A drone's landing leg is moved by a nut running along a screw; this is the screw. Measure from the housing's inner end wall, z toward the motor.

- A 4 x 9 x 4 mm bearing lies from z = -4 to 0.
- A 6 x 13 x 5 mm bearing lies from 53.5 to 58.5 and must take all thrust, both ways.
- The nut, M5 x 0.8 and 8 mm long, travels with its centre from 11.1 to 45.9.
- The motor's face is at 65. Its 4 mm shaft, flattened to 1.8 mm, reaches back to 60.5. It may sit slightly off line and must carry no thrust.

The screw goes in from the motor's end through a 10.5 mm bore, before the larger bearing. The motor gives 0.02 N m, and the nut pushes 38 N, 76 at peak. With the motor off, the nut must stay put. Greased, outdoors, 600 a year.

Everything here is round but the drive, so it is turned from stainless 420 bar, and the slot is milled afterwards. The steel resists rust and runs well against a greased nut.

The M5 thread runs from z = 1 to 50.4 and covers the nut's whole travel. Its lead angle is atan(0.8 / (π x 4.5)) = 3.2°, well below the friction angle of greased metal, so the nut cannot drive the screw back.

Thrust is taken at one end only. An 8 mm collar bears on one side of the larger bearing, and an E-clip in a 4 mm groove on the other. The clip is 9 mm across, while the bearing's inner ring measures 8.2 mm and its outer ring begins at 8.7, so directly on the bearing the clip would rub on the ring that stands still. A 6 x 8 x 0.2 mm shim between inner ring and clip keeps it clear, and the groove leaves room for the shim: it runs from z = 58.7 to 59.5. The tail is a plain 4 mm journal whose shoulder stays 1 mm clear of its bearing, which only steadies the screw. The collar passes the 10.5 mm bore.

A slot 2 mm wide and 4 mm deep takes the motor's flats with 0.2 mm of play. The shaft ends 0.5 mm short of its floor, so it floats and feels no thrust.

CAD program (CadQuery, mm):

```python
"""Lead screw. The larger bearing lies between its collar and an E-clip; the tail bearing only steadies it."""

import cadquery as cq

PITCH = {2: 0.4, 2.5: 0.45, 3: 0.5, 4: 0.7, 5: 0.8}
EDGE = 0.3
RELIEF = 1.6
CLIP_GROOVE = 4
CLIP_T = 0.7
SHIM_T = 0.2  # a 6 x 8 shim on the larger bearing's inner ring keeps the clip off the outer one
HOUSING_X = (-31.5, 30)
ROOM_X = (-26.5, 26)
SCREW_BEARING, TAIL_BEARING, BEARING_PILOT = (6, 13, 5), (4, 9, 4), 2  # 686, which takes the thrust and centres the motor case, and 684
NUT_BORE = 5
GEARMOTOR_X = 8.5
COLLAR, DRIVE_SLOT = (8, 1.5), (2, 4)  # on the lead screw; the motor's shaft floats in the slot


def turned(outline):
    """The section of a turned piece about z, from its (radius, z) corners."""
    return cq.Workplane("XZ").polyline(outline).close()


BEARING_X = HOUSING_X[1] + BEARING_PILOT - SCREW_BEARING[2]
COLLAR_Z = BEARING_X - ROOM_X[0]
THREAD_Z = (1, COLLAR_Z - COLLAR[1] - RELIEF)
CLIP_Z = COLLAR_Z + SCREW_BEARING[2] + SHIM_T
SCREW_END = HOUSING_X[1] + GEARMOTOR_X - 1 - ROOM_X[0]
TAIL_R, JOURNAL_R, ROOT_R = TAIL_BEARING[0] / 2, SCREW_BEARING[0] / 2, NUT_BORE / 2 - 0.7 * PITCH[NUT_BORE]
LEAD_SCREW_OUTLINE = [(0, -TAIL_BEARING[2]), (TAIL_R - EDGE, -TAIL_BEARING[2]), (TAIL_R, EDGE - TAIL_BEARING[2]), (TAIL_R, THREAD_Z[0]), (NUT_BORE / 2, THREAD_Z[0]),
                      (NUT_BORE / 2, THREAD_Z[1]), (ROOT_R, THREAD_Z[1]), (ROOT_R, COLLAR_Z - COLLAR[1]), (COLLAR[0] / 2, COLLAR_Z - COLLAR[1]), (COLLAR[0] / 2, COLLAR_Z), (JOURNAL_R, COLLAR_Z),
                      (JOURNAL_R, CLIP_Z), (CLIP_GROOVE / 2, CLIP_Z), (CLIP_GROOVE / 2, CLIP_Z + CLIP_T + 0.1), (JOURNAL_R, CLIP_Z + CLIP_T + 0.1),
                      (JOURNAL_R, SCREW_END - EDGE), (JOURNAL_R - EDGE, SCREW_END), (0, SCREW_END)]

slot = cq.Workplane("XY", origin=(0, 0, SCREW_END)).rect(COLLAR[0], DRIVE_SLOT[0]).extrude(-DRIVE_SLOT[1])
screw = turned(LEAD_SCREW_OUTLINE).revolve(360, (0, 0, 0), (0, 1, 0)).cut(slot)

result = screw
```
